- Carries the electrics of a battery-powered platform above its travel motors, in a closed bay that may be damp.
- Datum: bay centre; x to the rear, y to the far side. Room: x -132 to 134, y ±210; at the top of the bay, where the shelf goes in, a fixed strip across the front reaches back to x -126.
- Two ledges below, y 185 to 210 on both sides, with M6 threads at x ±100, y ±197.5.
- Motor controller, 2 kg: M5 at x -110 and 20, y 20 and 170.
- Four small units at x 103: M5 pairs at y 115/181, 3/69, -78/-12, -173/-107.
- Circuit board: M3 posts at x -97 and -1, y -155 and -45. Its sealed hood: M5 at x -104 and 6, y -178 and -22; it must breathe.
- Nine leads rise from below within x 41 to 72, y -18 to 135.
- Two pipe unions reach in from the far wall to y 186.5, between x -26 and 36. The loaded shelf is lowered past them.
- 200 a year.

Everything is fixed from above and the underside is out of reach, so the units screw into threads in the shelf itself. That sets the thickness: 5 mm gives an M5 screw one diameter of thread. The load of a few kilograms would need less.

A flat S235 plate, laser-cut and tapped, puts all the holes in place in one pass. It is zinc-plated, because powder coat would clog the M3 and M5 threads.

The plate measures 250 × 412 mm, which leaves 4 mm to each side wall for lowering it. A notch in the far edge, 72 mm wide and cut in to y 183, passes the unions by 3.5 mm at their ends. A port of 38 × 280 mm lets the motor leads through, with rounded corners so that an edge strip can follow them. A 4 mm hole under the board lets the sealed hood breathe downward, away from drips.

CAD program (build123d, mm):

```python
"""Control shelf. The bay centre, the brief's datum, lies at x = 560 here; the underside lies on z = 0."""

from build123d import *

CLEAR = {3: 3.4, 4: 4.5, 5: 5.5, 6: 6.6, 8: 9, 10: 11, 12: 13.5, 16: 17.5}  # clearance holes by thread
TUB_Y = 220
WALL = 10
TUB_IN = TUB_Y - WALL
LEDGE = (240, 25)
LEDGE_X = 560
LEDGE_SCREW_X = 100
SHELF, SHELF_T, SHELF_NOTCH = (250, 412), 5, (72, 23)  # the notch passes the bulkhead unions
UNION_XS = (545, 585)
CONTROLLER_AT = (515, 95)
CONTROLLER_HOLES = (130, 150)
BOARD_AT = (511, -100)
BOARD_HOLES = (96, 110)
CASE_SCREWS = (110, 156)
DEVICE_X, DEVICE_Y, EAR_STEP = 663, {"contactor": 148, "fuse": 36, "tilt": -45, "horn": -140}, 66
SHELF_PORT_AT, SHELF_PORT = (617, 0), (38, 280, 12)


def corners(length, width):
    return [(a * length / 2, b * width / 2) for a in (-1, 1) for b in (-1, 1)]


SHELF_SCREWS = [(LEDGE_X + x, y) for x, y in corners(2 * LEDGE_SCREW_X, 2 * TUB_IN - LEDGE[1])]
DEVICE_SCREWS = ([(CONTROLLER_AT[0] + x, CONTROLLER_AT[1] + y) for x, y in corners(*CONTROLLER_HOLES)]
                 + [(DEVICE_X, y + s * EAR_STEP / 2) for y in DEVICE_Y.values() for s in (-1, 1)])
BOARD_POSTS = [(BOARD_AT[0] + x, BOARD_AT[1] + y) for x, y in corners(*BOARD_HOLES)]
CASE_SPOTS = [(BOARD_AT[0] + x, BOARD_AT[1] + y) for x, y in corners(*CASE_SCREWS)]

with BuildPart() as shelf:
    with BuildSketch():
        with Locations((LEDGE_X, 0)):
            RectangleRounded(*SHELF, 6)
        with Locations(SHELF_PORT_AT):
            RectangleRounded(*SHELF_PORT, mode=Mode.SUBTRACT)
        with Locations((sum(UNION_XS) / 2, SHELF[1] / 2)):
            RectangleRounded(SHELF_NOTCH[0], 2 * SHELF_NOTCH[1], 6, mode=Mode.SUBTRACT)
        for points, d in ((SHELF_SCREWS, CLEAR[6]), (DEVICE_SCREWS + CASE_SPOTS, 5), (BOARD_POSTS, 3), ([BOARD_AT], 4)):  # the last lets the board's case breathe
            with Locations(*points):
                Circle(d / 2, mode=Mode.SUBTRACT)
    extrude(amount=SHELF_T)

result = shelf.part
```
